- Job: stop each bottle under the nozzle of a paste filler, then release it. One per machine, 300 a year.
- Datum: middle of the front face of an air cylinder's end plate, 24 wide and 61 high. x runs with the chain, y toward the bottles, z up.
- The plate has M4 threads, 10 deep, at x ±4, z 0 and -16.
- Round bottles, 62 to 85 mm across, pass with their axis at y 136 when the cylinder is drawn back. Its 40 mm stroke brings that to 96.
- Bottles must stop against a face at x -12. Drawn back, the finger must clear the largest bottle.
- A guide rail lies between plate and bottles, its top edge at z -3.
- A sensor's knob passes upstream: stay within x -16.
- Load: 12 kg of queued bottles on a sliding chain, friction 0.3, so 35 N near the tip.
- Wiped down daily, splashed with sauce.

The finger has to reach over a rail, stop a bottle and draw back clear of an 85 mm one. I fold it from 3 mm 304 sheet: one laser-cut blank and one bend give a mounting leaf and a blade, and the steel stands wet wiping.

The blade ends 90 mm from the plate. Drawn back, it clears the largest bottle by 136 - 42.5 - 90 = 3.5 mm. Pushed out by 40 mm, it ends 6 mm short of the bottle's axis, so it meets the bottle close to its widest point.

The blade is 30 mm high and starts at z 3, which carries it 6 mm over the rail. The leaf runs on down to z -25, beside the bend, to take two M4 screws 16 mm apart.

At the bend, 35 N · 87 mm / (30 · 3² / 6) = 68 MPa, well inside what 304 bears. The blank's outer corners are rounded to 3 mm. With its axis 6 mm past the tip, a round bottle bears on the tip's upright edge, not on the flat face. Left square, that edge would scrape the bottles and cut the hand that wipes it, so all the sheet's outer edges are rounded to 0.5 mm before it is bent.

Rounding makes the edge safe, but the stop against a flat face is still missed. No finger can give it with this cylinder, whose 40 mm stroke is less than the largest bottle's radius of 42.5 mm. I ask the cylinder's designer for a 50 mm stroke, with the plate drawn back to the same place, and the blade is drawn 90 mm long to suit. Pushed out, it then ends 90 - (136 - 50) = 4 mm past the axis. Until the cylinder has that stroke, the need is missed.

The model, in CadQuery:

```python
"""Exit gate finger."""

import cadquery as cq

GATE_H = 62
FINGER_HOLES = (-16, 0)
FINGER_HOLE_X = 4
FINGER_L, FINGER_H, FINGER_T, FINGER_TOP = 90, 30, 3, 33  # the length suits a stroke of 50
EDGE_R = 0.5


def folded(width, length, thickness, radius, side):
    """Section of a sheet that is folded one way; width and length lie on its outside, radius is the inner one."""
    outer = side * width / 2
    inner = outer - side * thickness
    bend = radius + thickness
    return (
        cq.Workplane("XY", origin=(0, 0, FINGER_TOP))
        .moveTo(-outer, 0)
        .lineTo(outer - side * bend, 0)
        .tangentArcPoint((outer, bend), relative=False)
        .lineTo(outer, length)
        .lineTo(inner, length)
        .lineTo(inner, bend)
        .tangentArcPoint((outer - side * bend, thickness), relative=False)
        .lineTo(-outer, thickness)
        .close()
    )


side = -1

finger = folded(24, FINGER_L, FINGER_T, FINGER_T, side).extrude(-FINGER_TOP - 25)
finger = finger.cut(
    cq.Workplane("XY", origin=(side * 12, 0, FINGER_TOP - FINGER_H - GATE_H))
    .box(4 * FINGER_T + 2, FINGER_L, GATE_H, centered=(True, False, False))
    .edges(">X and >Z")
    .fillet(EDGE_R)
)
finger = finger.faces(">Y").edges("|X").fillet(3)
finger = finger.faces(">X or <Z").edges("|Y").fillet(3)
finger = finger.faces(">Y").edges("|Z").fillet(EDGE_R)  # from the tip it runs on round both faces of the sheet, over the rounded corners
finger = finger.cut(
    cq.Workplane("XZ")
    .pushPoints([(-side * FINGER_HOLE_X, z) for z in FINGER_HOLES])
    .circle(4.5 / 2)
    .extrude(-FINGER_T)
)

result = finger
```
